This part is the bed of a belt-driven slide and ties its guide rail, two end units and side covers to the customer's machine. Positions are from its idler end, its centreline and the machine bed. It is 425 mm long; 1,000 are needed a year.

- Rail: 42 mm wide, underside at 5.5 mm. M4 screws in two rows 23 mm apart, nine pairs at 40 mm pitch from 59 mm.
- Guide block: 60 mm wide, passes at 8.9 mm height.
- Machine: M5 screws from below, rows 54 mm apart, nine pairs at 40 mm pitch from 66 mm.
- End units: arms 61.2 mm over their outsides up to 16 mm height, standing at 7.5 mm. M4 screws from below, 10 and 21 mm from each end, 27 mm off centre.
- Belt tensioner: slides on a central key, 15.6 mm wide, reaching 2 mm below the rail's underside.
- Side covers: lower edges start at 13.7 mm height, inner faces 31.55 mm off centre; they need backing against a push.
- Load: 150 N down, 42 N m pitching in a crash.

One section runs the whole length, so the base is extruded in 6063-T6, sawn, and milled only where accuracy counts: underside, ends, rail seat, ledges and inner walls.

The seat is 42.1 mm wide between 2 mm shoulders, which line up the rail. The walls stand 61.3 mm apart and centre both end units with 0.05 mm a side. A 16 mm keyway down the middle guides the tensioner.

The rail's M4 threads get the full 5.5 mm under the seat, and the machine's M5 threads 7.5 mm through the ledges. These open under the guide block, which clears the ledge by 1.4 mm, so a screw may go in 7.5 mm at most. The end units' screw heads sink into 4.4 mm counterbores and stay off the machine bed.

The walls end in a lip 0.85 mm thick that rises to 16 mm. It stands 0.05 mm behind each cover's lower edge and backs it over the whole length.

The part in FreeCAD (millimetres):

```python
"""Base."""

import math

import FreeCAD as App
import Part
from FreeCAD import Vector

STROKE = 250
IDLER_MARGIN = 101  # the slide's idler end, 7 mm beyond the base's, to the carriage's middle at the end of its stroke
MOTOR_MARGIN = 159
LENGTH = IDLER_MARGIN + STROKE + MOTOR_MARGIN
WIDTH = 65
END_PLATE_T = 7
HOUSING_L = 78
HOUSING_X = LENGTH - HOUSING_L
BODY_L = HOUSING_X - END_PLATE_T
CLEAR = {2.5: 2.9, 3: 3.4, 4: 4.5}
SINK_D, SINK = 7.6, 4.4  # counterbore for an M4 cap screw
RAIL_W = 42
RAIL_X = IDLER_MARGIN + STROKE / 2
RAIL_PITCH, RAIL_ROWS, RAIL_PAIRS = 40, 23, 9
SEAT_Z, SEAT_W = 5.5, RAIL_W + 0.1
LEDGE_Z = 7.5
BASE_H, BASE_BEVEL = 13.5, 1.5
WALL_Y = 30.65  # the walls' inside, milled with the rail's seat; it centres both ends
LIP_Y, LIP_Z = 31.5, 16  # backs the cover's lower edge along its whole length
KEYWAY_W, KEYWAY_Z = 16, 1.5
RELIEF_Y, RELIEF_H = (15, 22.4), 4
DIE_R = 0.4  # least corner radius of the extrusions
MOUNT_FIRST, MOUNT_PITCH, MOUNT_PAIRS = 117, 40, 9  # counted from the slide's motor end, 78 mm beyond the base's
MOUNT_ROWS = 54
FEET = (10, 21)


def mirrored(corners):
    return [(-u, v, radius) for u, v, radius in reversed(corners)]


def symmetric(half):
    """The whole outline from its half at positive u, listed anticlockwise."""
    return half + mirrored(half)


def rows(stations, across):
    return [(x, y) for x in stations for y in (-across / 2, across / 2)]


def outline(corners):
    """Face in the YZ plane, each corner (y, z, radius) rounded to its radius."""
    points = [Vector(0, u, v) for u, v, _ in corners]
    arcs, ends = [], []
    for i, (_, _, radius) in enumerate(corners):
        corner = points[i]
        if not radius:
            arcs.append(None)
            ends.append((corner, corner))
            continue
        back = (points[i - 1] - corner).normalize()
        ahead = (points[(i + 1) % len(points)] - corner).normalize()
        half_angle = back.getAngle(ahead) / 2
        setback = radius / math.tan(half_angle)
        start, end = corner + back * setback, corner + ahead * setback
        middle = corner + (back + ahead).normalize() * (radius / math.sin(half_angle) - radius)
        arcs.append(Part.Arc(start, middle, end).toShape())
        ends.append((start, end))
    edges = []
    for i, arc in enumerate(arcs):
        if arc:
            edges.append(arc)
        edges.append(Part.LineSegment(ends[i][1], ends[(i + 1) % len(ends)][0]).toShape())
    return Part.Face(Part.Wire(edges))


def cylinders(places, diameter, height):
    return [Part.makeCylinder(diameter / 2, height, Vector(x, y, 0)) for x, y in places]


RAIL_HOLES = rows([(k - (RAIL_PAIRS - 1) / 2) * RAIL_PITCH for k in range(RAIL_PAIRS)], RAIL_ROWS)
SEAT_HOLES = [(RAIL_X - END_PLATE_T + x, y) for x, y in RAIL_HOLES]
MOUNT_HOLES = rows([LENGTH - END_PLATE_T - MOUNT_FIRST - k * MOUNT_PITCH for k in range(MOUNT_PAIRS)], MOUNT_ROWS)
FOOT_HOLES = rows([*FEET, *[BODY_L - x for x in FEET]], MOUNT_ROWS)


def base_section():
    side = WIDTH / 2
    return symmetric([
        (RELIEF_Y[0], 0, 0), (RELIEF_Y[0], RELIEF_H, 1), (RELIEF_Y[1], RELIEF_H, 1), (RELIEF_Y[1], 0, 0),
        (side - BASE_BEVEL, 0, 0), (side, BASE_BEVEL, DIE_R),
        (side, BASE_H - BASE_BEVEL, DIE_R), (LIP_Y, BASE_H, DIE_R), (LIP_Y, LIP_Z, DIE_R), (WALL_Y, LIP_Z, 0),
        (WALL_Y, LEDGE_Z, 0), (SEAT_W / 2, LEDGE_Z, 0), (SEAT_W / 2, SEAT_Z, 0),
        (KEYWAY_W / 2, SEAT_Z, 0), (KEYWAY_W / 2, KEYWAY_Z, 1)])


base = outline(base_section()).extrude(Vector(BODY_L, 0, 0))
base = base.cut(cylinders(SEAT_HOLES, 4, SEAT_Z))
base = base.cut(cylinders(MOUNT_HOLES, 5, LEDGE_Z))
base = base.cut(cylinders(FOOT_HOLES, CLEAR[4], LEDGE_Z))
base = base.cut(cylinders(FOOT_HOLES, SINK_D, SINK))

result = base
Part.show(result)
```
